To line up an atmospheric dispersion corrector with the horizon, the observer turns a marked ring that carries a bubble level, locks it, and sets two levers against it. The ring runs on an aluminium seat 44.9 mm across and 6 mm long, between a 46 mm step on the eyepiece side and a 46 mm flange on the telescope side.

An M3 screw through the ring, centred 3.15 mm from that flange, locks it by pressing into a groove in the seat. The level's bracket, 6.5 mm wide and 15 mm long, sits on the rim a quarter turn away; its M2.5 screw reaches 3.2 mm into the ring and mustn't touch the seat. The first lever sweeps past 7.3 mm from the flange. Marks every 15 degrees should be readable from the eyepiece. It lives outdoors, and 1,500 a year are wanted.

The bore is 45 mm, 0.1 mm over the seat, and the width is 5.7 mm, so the ring turns freely between step and flange with 0.3 mm of end play. Both faces overlap it by 0.5 mm and keep it on.

I turn it from 6061 tube and hard anodise it, because it runs on aluminium. At 52 mm outside, the wall is 3.5 mm: seven turns for the M3 lock screw, and 0.3 mm more than the bracket screw's reach. The two tapped holes are radial and 90 degrees apart, so with the bubble on top the lock screw points along the horizon.

The eyepiece side has a bevel from 48 to 52 mm. The 24 ticks, long and short in turn, run across that face and down the bevel, where the observer sees them. They start outside the 46 mm step, and a 1 mm ball cutter engraves them 0.25 mm deep from one side.

CAD program (FreeCAD, mm):

```python
"""Scale ring. z = 0 is its telescope-side face, 0.15 mm from the flange with the end play shared equally; z points to the eyepiece."""

import FreeCAD as App
import Part
from FreeCAD import Vector

EDGE = 0.3
BODY_D = 46
RING_BORE = 45
LOCK_D = 3
RING_D, RING_L = 52, 5.7
BEVEL_D, BEVEL_L = 48, 1
LOCK_Z, LEVEL_ANGLE = 3, 90
TICKS, TICK_CUTTER, TICK_DEPTH = 24, 1, 0.25
SHORT_TICK, LONG_TICK = 0.5, 1.2  # how far the ticks run down the bevel, as a share of it
BRACKET_W = 6.5
LEVEL_Z = BRACKET_W / 2
FIX_D = 2.5

ORIGIN, X, Z = Vector(0, 0, 0), Vector(1, 0, 0), Vector(0, 0, 1)


def tick_path(share):
    """The (radius, height) of the engraver's centre: over the ring's face, then down that share of the bevel."""
    lift, slope = TICK_CUTTER / 2 - TICK_DEPTH, Vector((RING_D - BEVEL_D) / 2, 0, -BEVEL_L)
    knee = Vector(BEVEL_D / 2 + lift * BEVEL_L / (slope.Length + slope.x), 0, RING_L + lift)
    return [Vector(BODY_D / 2 + TICK_CUTTER / 2, 0, knee.z), knee, knee + slope * share]


def tick(share):
    path = tick_path(share)
    stroke = Part.makeSphere(TICK_CUTTER / 2, path[0])
    for a, b in zip(path, path[1:]):
        groove = Part.makeCylinder(TICK_CUTTER / 2, (b - a).Length, a, b - a)
        end = Part.makeSphere(TICK_CUTTER / 2, b)
        stroke = stroke.fuse(groove).removeSplitter().fuse(end).removeSplitter()
    return stroke


short, long = tick(SHORT_TICK), tick(LONG_TICK)
profile = Part.makePolygon([
    Vector(RING_BORE / 2, 0, 0),
    Vector(RING_D / 2 - EDGE, 0, 0),
    Vector(RING_D / 2, 0, EDGE),
    Vector(RING_D / 2, 0, RING_L - BEVEL_L),
    Vector(BEVEL_D / 2, 0, RING_L),
    Vector(RING_BORE / 2, 0, RING_L),
    Vector(RING_BORE / 2, 0, 0),
])
ring = Part.Face(profile).revolve(ORIGIN, Z, 360)
for stroke, start in ((short, 0), (long, 360 / TICKS)):
    ring = ring.cut([stroke.rotated(ORIGIN, Z, start + i * 720 / TICKS) for i in range(TICKS // 2)])
for angle, z, d in ((0, LOCK_Z, LOCK_D), (LEVEL_ANGLE, LEVEL_Z, FIX_D)):
    ring = ring.cut(Part.makeCylinder(d / 2, RING_D, Vector(0, 0, z), X).rotated(ORIGIN, Z, angle))

result = ring.removeSplitter()
Part.show(result)
```
